- Dirt container of a floor robot: holds 0.2 l, shows its filling, lifts straight out and goes in one way round only.
- Datum: robot centre, floor z = 0, nose −x.
- Well: x −35 to 68, y ±53.2, front corners cut by 18.7 × 10.7. Guide faces at x −32.4 and 65.4 and y ±49.2, leaning out 0.6°; rests at z 19.
- Air in: from below, x −29 to −15, y ±35; a soft lip reaches z 19.4. A flap of 0.05 mm PET film covers the inlet's upper end at z 40, glued along its front edge.
- Air out: rearward at y 0, z 40; a soft lip of radius 17 reaches x 64.5.
- Filter pack: 93 wide, needs x 42 to 63, pressed forward by its gasket.
- Cover: underside z 64, with 3 mm of foam. Its side tabs stand at y ±51, with windows 10 wide at x 16, z 48.8 to 52.2. A collar reaches into the bin to z 60, with 0.2 mm of play to its walls.
- Lifted by the cover; rinsed.
- 100,000 a year.

The owner wants to see the dirt, so the bin is moulded in clear ABS with 2 mm walls. They lean out by 0.6° like the guides, which also frees the core. The front corners are cut by 14 × 8, so the bin won't go in backwards.

Air enters through a chimney that rises to z 40, so dirt settles round it, and the flap on its top is there to keep what lies higher from falling back. Ahead of the filter there are 72 × 94 × 39 mm; less chimney and corners, that is about 0.23 l. Only about 0.1 l of it lies below the chimney's top, so a filling of 0.2 l is to be tested.

Two ribs at x 42 stop the filter pack, and its gasket pushes against them. The outlet is a 27 mm hole, inside the lip's ring. The lower rear edge is bevelled, so that it slides past that lip.

At the top only a rim 1 mm high presses into the foam, above a stiffening flange, which keeps the closing force low. On each side a barb stands out 1 mm beyond its pad and clicks into the cover's window.

The model, in CadQuery:

```python
"""Bin."""

import math
import cadquery as cq

THIN = 2.0
DRAFT = 0.6
MOUTH = (-29, -15, -35, 35)
BIN, BIN_Z, BIN_TOP, BIN_WALL, CHIMNEY_Z = (-32, 65, -48.8, 48.8), 19, 62, 2, 40
BIN_CUT = (14, 8)
BIN_FLANGE = 2.1
BIN_SEAL_T = 3
BIN_COVER_Z = BIN_TOP + 2 / 3 * BIN_SEAL_T
FLANGE_Z = BIN_COVER_Z - BIN_SEAL_T - THIN
CLIP_X = 16
CLIP_Z = 49
CLIP_BARB = 1
FILTER_X = 42
FAN_Z = 40
INLET_R = 12.5


def slope(degrees):
    return math.tan(math.radians(degrees))


def rect(x0, x1, y0, y1, z, r=0.0):
    plan = cq.Workplane("XY", origin=((x0 + x1) / 2, (y0 + y1) / 2, z)).rect(x1 - x0 - 2 * r, y1 - y0 - 2 * r)
    return plan.offset2D(r) if r else plan


def keyed_plan(front, rear, left, right, cut, r, z, by=0.0):
    """The bin and its well have their front corners cut off, so that it goes in one way only."""
    points = [(front, left + cut[1]), (front + cut[0], left), (rear, left), (rear, right), (front + cut[0], right), (front, right - cut[1])]
    return cq.Workplane("XY", origin=(0, 0, z)).polyline(points).close().offset2D(-r).offset2D(r + by)


def bin_plan(z, by=0.0):
    return keyed_plan(*BIN, BIN_CUT, 4, z, by)


def bin_flare(z):
    return (z - BIN_Z) * slope(DRAFT)


BIN_EDGE = BIN[3] + BIN_FLANGE


def make_bin():
    floor, wall = BIN_Z + BIN_WALL, BIN[3] - BIN_WALL

    box = bin_plan(BIN_Z).extrude(BIN_TOP - BIN_Z, taper=-DRAFT)
    box = box.union(bin_plan(FLANGE_Z, BIN_FLANGE).extrude(THIN))  # only the narrow rim above it presses into the seal

    clip = rect(CLIP_X - 5, CLIP_X + 5, wall, BIN_EDGE, FLANGE_Z).extrude(CLIP_Z - FLANGE_Z, taper=DRAFT)
    barb = (
        cq.Workplane("YZ", origin=(CLIP_X - 4, 0, 0))
        .polyline([(BIN_EDGE - 1, CLIP_Z), (BIN_EDGE + CLIP_BARB, CLIP_Z), (BIN_EDGE + CLIP_BARB, CLIP_Z + 0.4), (BIN_EDGE - 0.1, CLIP_Z + 2.4), (BIN_EDGE - 1, CLIP_Z + 2.4)])
        .close()
        .extrude(8)
    )
    for part in (clip, barb):
        box = box.union(part).union(part.mirror("XZ"))

    box = box.cut(bin_plan(floor, -BIN_WALL).extrude(BIN_TOP - floor, taper=-DRAFT))
    box = box.cut(bin_plan(BIN_TOP, bin_flare(BIN_TOP) - BIN_WALL + 0.8).extrude(-2, taper=30))  # lead-in of the cover and the filter

    chimney = rect(BIN[0] + 0.5, MOUTH[1] + BIN_WALL, MOUTH[2] - BIN_WALL, MOUTH[3] + BIN_WALL, floor - 1, 0.8)
    box = box.union(chimney.extrude(CHIMNEY_Z - floor + 1, taper=DRAFT))
    box = box.cut(rect(*MOUTH, BIN_Z, 2).extrude(CHIMNEY_Z - BIN_Z, taper=DRAFT))

    # the filter's gasket presses its frame against these ribs
    rib = rect(FILTER_X - 2.6, FILTER_X, wall - 3, wall + 1, floor - 1).extrude(BIN_TOP - 4 - floor + 1, taper=DRAFT)
    box = box.union(rib).union(rib.mirror("XZ"))
    box = box.cut(
        cq.Workplane("XZ")
        .polyline([(FILTER_X, BIN_TOP - 9), (FILTER_X, BIN_TOP - 3), (FILTER_X - 1.8, BIN_TOP - 3)])
        .close()
        .extrude(wall + 0.25, both=True)
    )

    # lead-in past the lip of the blower's seal
    box = box.cut(
        cq.Workplane("XZ")
        .polyline([(BIN[1] - 2.2, BIN_Z - 1), (BIN[1] + 1, BIN_Z - 1), (BIN[1] + 1, BIN_Z + 3.5)])
        .close()
        .extrude(60, both=True)
    )
    return box.cut(cq.Workplane("YZ", origin=(BIN[1] - 2, 0, FAN_Z)).circle(INLET_R + 1).extrude(4))


result = make_bin()
```
